Our cleaning robot backs into a station that fills and drains it. This part forms the recesses in its rear panel where the station's two water heads enter.

Datum is the centre of a 129 × 189 mm (wide × high) opening in the panel, at its outer face. The panel is 3 mm thick and leans slightly forward toward the top. Water enters 55 mm above datum and leaves 20 mm below it, both on the vertical centre line. Each connection is an M16 threaded fitting, put in from inside the robot, that clamps a 2 mm wall 44 mm behind datum; its flange and its round nut are 21 mm across. The frame's nearest edge stands 48.5 mm behind datum, and is cut away where the upper fitting passes.

The heads are 100 mm wide. The upper is 36 mm high, centred 65 above datum; the lower is 60 high, centred 42 below. They push lightly and may arrive 3 mm off. Spilled water must run out, not in. 1,500 robots a year.

Two deep cups with a flush rim, in one watertight piece, call for a moulding. I use PC-ABS with a 2 mm wall, which is also what the fittings clamp.

The cups are about 113 mm wide, and 44 and 70 mm high. At their narrow inner ends they still leave 3 mm above and below the upper head, 4 for the lower one, and 5.5 at each side. Their walls open toward the mouth by about 2 degrees. That releases the mould, guides a head that arrives off centre, and lets spilled water run out over the sill.

Holes of 16.4 mm in the cups' backs take the M16 fittings. Two small notches open the roof of the lower cup.

The visible face follows the panel's skin with a 1 mm gap round it. Behind it, a flange reaches 2.5 mm past the opening on every side and is bonded to the panel's back, so no screws show.

CAD program (CadQuery, mm):

```python
"""Port frame, in the robot's axes: X forward, Y to its left, Z up from the floor. The brief's datum is at (-219, 17, 320)."""

import math
import cadquery as cq

FAR = 400  # reaches past the whole robot
WALL = 3
SEAM = 0.5
MID_X, RING_ANGLES = 15, (0, 13, 25, 34, 41, 47, 54, 64, 77, 90, 104, 118, 130, 140, 152, 166, 180)
FOOT, RIM, FULL = (222, -225, 272, 248), (635, -200, 205, 212), (3.7, 3.6, 3.6, 3.7)
DOCK_Y = 17
PORT_Z, PORT = 320, (128, 188)
CUPS, CUP_W, CUP_X = [(385, 44), (278, 70)], 113, -175  # fill and drain: z, height
PORT_HOLE_Z, CUP_NOTCHES = (375, 300), (-18, 18)
CROWN_Z = 653
BARB_D = 16


def oblong(x, w, h, r, at):
    """A rounded rectangle in the plane across X, centred on (y, z)."""
    a, b, c = w / 2, h / 2, r * (1 - math.sqrt(0.5))
    return (
        cq.Workplane("YZ", origin=(x, *at))
        .moveTo(-a, r - b)
        .threePointArc((c - a, c - b), (r - a, -b))
        .lineTo(a - r, -b)
        .threePointArc((a - c, c - b), (a, r - b))
        .lineTo(a, b - r)
        .threePointArc((a - c, b - c), (a - r, b))
        .lineTo(r - a, b)
        .threePointArc((c - a, b - c), (-a, b - r))
        .close()
    )


def through(*wires):
    return cq.Workplane(obj=cq.Solid.makeLoft(list(wires), True))


def row_at(z, low=FOOT, high=RIM):
    """Rear, front and half width at that height."""
    return [a + (b - a) * (z - low[0]) / (high[0] - low[0]) for a, b in zip(low[1:], high[1:])]


def superellipse(angle, n):
    c, s = math.cos(math.radians(angle)), math.sin(math.radians(angle))
    r = (abs(c) ** n + abs(s) ** n) ** (-1 / n)
    return r * c, r * s


def ring(z, row, i=0.0, full=FULL):
    """The plan of the robot at one height."""
    rear, front, half = row
    edges, rate = [], math.radians(half - i)
    for side, (ahead, behind) in ((1, full[:2]), (-1, full[:1:-1])):
        points = [superellipse(a, ahead if a < 90 else behind) for a in RING_ANGLES]
        points = [
            cq.Vector(MID_X + u * ((front - MID_X if u > 0 else MID_X - rear) - i), side * v * (half - i), z)
            for u, v in points
        ]
        tangents = [cq.Vector(0, side * rate, 0), cq.Vector(0, -side * rate, 0)]
        edges.append(cq.Edge.makeSpline(points, tangents, parameters=list(RING_ANGLES), scale=False))
    return cq.Wire.assembleEdges(edges)


def hull(i):
    """The tapered shell, with the chamfer at its foot."""
    return through(
        ring(FOOT[0] - 14, FOOT[1:], i + 7),
        ring(FOOT[0], FOOT[1:], i),
        ring(CROWN_Z + 10, row_at(CROWN_Z + 10), i),
    )


def port_room(gap):
    return oblong(-240, PORT[0] + 2 * gap, PORT[1] + 2 * gap, 13 + gap, (DOCK_Y, PORT_Z)).extrude(40)


def port_body(i):
    slab = (
        cq.Workplane("XY")
        .box(FAR - 150, 230, 440 - (FOOT[0] + 1), centered=False)
        .translate((-FAR, -100, FOOT[0] + 1))
    )
    body = hull(i).intersect(port_room(-SEAM - i)).union(hull(WALL + i).intersect(slab))
    for z, h in CUPS:
        body = body.cut(
            through(
                oblong(-230, CUP_W + 2 + 2 * i, h + 2 + 2 * i, 8 + i, (DOCK_Y, z)).val(),
                oblong(CUP_X + i, CUP_W - 2 + 2 * i, h - 2 + 2 * i, 7 + i, (DOCK_Y, z)).val(),
            )
        )
    top = CUPS[1][0] + CUPS[1][1] / 2
    for y in CUP_NOTCHES:
        body = body.cut(
            through(
                *(
                    oblong(x, w + 2 * i, 12 + w + 2 * i, w / 2 - 0.2 + i, (DOCK_Y + y, top)).val()
                    for x, w in ((-230, 5), (-212 + i, 4.4))
                )
            )
        )
    return body


def port_holes():
    """The fill coupling in the back of the upper cup, and the drain spout in the back of the lower one."""
    return (
        cq.Workplane("YZ", origin=(CUP_X - 1, 0, 0))
        .pushPoints([(DOCK_Y, z) for z in PORT_HOLE_Z])
        .circle((BARB_D + 0.4) / 2)
        .extrude(10)
    )


result = (
    port_body(0)
    .cut(port_body(2))
    .intersect(oblong(-240, PORT[0] + 6, PORT[1] + 6, 16, (DOCK_Y, PORT_Z)).extrude(80))
    .cut(port_holes())
)
```
